The right boom and fin of our unmanned aircraft share a skin, split on their upright middle plane. Design the half that faces the fuselage; 40 a year.

Datum: the boom's axis, x aft from its front end, z up. Inside, the boom's radius is 38 mm at x 75, 40 at x 470, 26 at x 1585 and 22.5 at x 1863; it ends at x 1876. The rudder's hinge line rises from x 1796, leaning 7.2° aft. Along it, 5 mm hinge pegs leave the fin's rear wall, 10.5 mm ahead, at 75, 245 and 410 mm. The fin is 205 mm long ahead of its hinge at the boom and 114 mm at z 478, where a cap closes it.

The tailplane joins at z 327: a 5 mm screw at x 1801, a 6 mm dowel at x 1722 and a cable plug 12 mm across at x 1748. The wing's saddle, 16 mm wide, stands on the boom from x 40 to 177. Screw heads, 10 mm across, are reached from below at x 52 and 165.

A tube in the boom and a spar in the fin carry the bending.

With tube and spar carrying the bending, the skin only needs to keep its shape and take the air's pressure. I vacuum-form it in polycarbonate, 1 mm thick, and paint it.

Boom and fin are one piece. That avoids a joint at the fin's root, where two separate skins would have to be fitted and sealed. Split on the middle plane, the half-round boom and the half fin are both shallow and come off the same mould in one direction.

The openings are cut afterwards. A notch in the top, drawn from x 36 to 181, clears the saddle by 4 mm behind. In front, where the boom narrows to its nose, the notch's rounded corners leave skin standing, and the gap is only about 1.5 mm. Two 16 mm wide notches underneath let a key and the screw heads through. The tailplane's screw, dowel and cable get holes of 6, 7 and 13 mm, and the hinge pegs 6 mm holes, shared with the other half. The fin ends level at z 478, so that the cap can sit on it.

The model, in CadQuery:

```python
"""Right inner tail shell."""

import math
import cadquery as cq

BOND, SEAM = 0.1, 0.16  # glue line; the one between two half shells
LEAN = math.tan(math.radians(1.5))  # draft of all formed walls
FOIL_EDGE = 0.2
RUDDER_CHORD, RUDDER_HINGES = 58, (-363, -198, -28)
PEG_D = 5
BOOM_ROWS, BOOM_END, BOOM_END_R = ((75, 38), (470, 40), (1585, 26), (1863, 22.5)), 1876, 13  # X and radius inside the skin
TAIL_WALL = 1
TUBE_X = (36, 1660)
COLLAR_X = (52, 165)
SADDLE_X = (40, 177)
FIN = cq.Location((1796, 0, 0), (0, 1, 0), 7.2)  # on the boom: Z up the rudder's hinge
FIN_ROWS = ((-15, -215, 31.5), (484, -113, 21.5))  # height, leading edge, thickness inside the skin
FIN_Z = (-15, 505)
TAIL_END = -10.5  # inside of the rear wall of fins and tailplane, from their hinges
RUDDER_HORN_Z = 47
FIN_CORNER = 3
FIN_CAP_Z = 478
STAB_ON_BOOM = cq.Location((0, 0, 0), (0, 1, 0), -1.4) * cq.Location((3028 - 1340, 0, 829 - 542.5), (0, 1, 0), 2)
STAB_DOWEL_X = 42
STAB_LOOM_X = 68
STAB_BOLT_X = 121


def across(x0, x1, z0, z1, reach, radius=0):
    """A rectangle from the side, drawn out through both sides."""
    body = (
        cq.Workplane("XZ")
        .moveTo((x0 + x1) / 2, (z0 + z1) / 2)
        .rect(x1 - x0, z1 - z0)
        .extrude(reach, both=True)
    )
    return body.edges("|Y").fillet(radius) if radius else body


def rise_of(u, thickness):
    """Height of a NACA four-digit section at the share u of its chord."""
    return 5 * thickness * (0.2969 * u**0.5 - 0.126 * u - 0.3516 * u**2 + 0.2843 * u**3 - 0.1036 * u**4) + FOIL_EDGE * u


def foil_side(nose, chord, thickness, end, grow, count=16):
    """Points from nose to end on one side of a section, grow outside the inner face of its skin."""
    points = [(nose - grow, 0)]
    for k in range(1, count + 1):
        u = (k / count) ** 2 * (end - nose) / chord
        rise = rise_of(u, thickness)
        slope = (rise_of(u + 1e-5, thickness) - rise) / 1e-5 / chord
        length = math.hypot(slope, 1)
        points.append((nose + u * chord - slope / length * grow, rise + grow / length))
    return points


def half_foil(z, nose, chord, thickness, end, grow, corner):
    """Half a section at height z, closed along the chord. corner: inner radius at its rear wall."""
    points = foil_side(nose, chord, thickness, end - corner, grow)
    radius = corner + grow
    x = end - corner
    y = rise_of((x - nose) / chord, thickness) - corner
    diagonal = radius * math.sqrt(0.5)
    return (
        cq.Workplane("XY", origin=(0, 0, z))
        .spline(points, parameters=list(range(len(points))))
        .threePointArc((x + diagonal, y + diagonal), (x + radius, y))
        .lineTo(x + radius + LEAN * y, 0)
        .close()
        .val()
    )


def boom_half(grow):
    (x, r), (tail_x, tail_r) = BOOM_ROWS[0], BOOM_ROWS[-1]
    end_r = BOOM_END_R + grow
    end_z = tail_r - BOOM_END_R
    diagonal = end_r * math.sqrt(0.5)
    return (
        cq.Workplane("XZ")
        .moveTo(x, r + grow)
        .ellipseArc(x + grow, r + grow, 90, 180, sense=1)
        .lineTo(BOOM_END + grow, 0)
        .lineTo(BOOM_END + grow, end_z)
        .threePointArc((tail_x + diagonal, end_z + diagonal), (tail_x, tail_r + grow))
        .lineTo(BOOM_ROWS[2][0], BOOM_ROWS[2][1] + grow)
        .lineTo(BOOM_ROWS[1][0], BOOM_ROWS[1][1] + grow)
        .close()
        .revolve(180, (0, 0, 0), (-1, 0, 0))
    )


def fin_row(height):
    (z0, nose0, thick0), (z1, nose1, thick1) = FIN_ROWS
    share = (height - z0) / (z1 - z0)
    return nose0 + (nose1 - nose0) * share, thick0 + (thick1 - thick0) * share


def fin_half(grow):
    """Half a fin, toward +Y."""
    sections = []
    for z in FIN_Z:
        nose, thickness = fin_row(z)
        sections.append(half_foil(z, nose, RUDDER_CHORD - nose, thickness, TAIL_END, grow, FIN_CORNER))
    return cq.Workplane(obj=cq.Solid.makeLoft(sections, True).moved(FIN))


def tail_notches():
    """From the side: the saddle's way, and the ways to both boom bolts."""
    saddle = across(SADDLE_X[0] - 4, SADDLE_X[1] + 4, 32, 60, 50, 3.5)
    bolts = [across(x - 8, x + 8, -60, -depth, 50, 3.5) for x, depth in zip(COLLAR_X, (33, 36))]
    return [saddle, *bolts]


def peg_holes():
    return [
        cq.Workplane("YZ", origin=(TAIL_END - 2, 0, RUDDER_HORN_Z - z))
        .circle((PEG_D + 1) / 2)
        .extrude(5)
        .val()
        .moved(FIN)
        for z in RUDDER_HINGES
    ]


def fin_holes():
    """X on the tailplane's chord, and diameter."""
    return [
        cq.Workplane("XZ", origin=(x, 0, 0)).circle(d / 2).extrude(-30).val().moved(STAB_ON_BOOM)
        for x, d in [(STAB_BOLT_X, 6), (STAB_DOWEL_X, 7), (STAB_LOOM_X, 13)]
    ]


def tail_shell():
    """Half a boom with half its fin, toward +Y."""
    shell = (
        fin_half(TAIL_WALL)
        .cut(across(TUBE_X[1], BOOM_END + 50, FIN_CAP_Z - BOND, 600, 30))
        .union(boom_half(TAIL_WALL))
        .cut(across(-10, BOOM_END + 10, -50, 600, SEAM / 2))
        .cut(boom_half(0).union(fin_half(0)))
    )
    for tool in tail_notches() + peg_holes() + fin_holes():
        shell = shell.cut(tool)
    return shell


result = tail_shell().mirror("XZ")
```
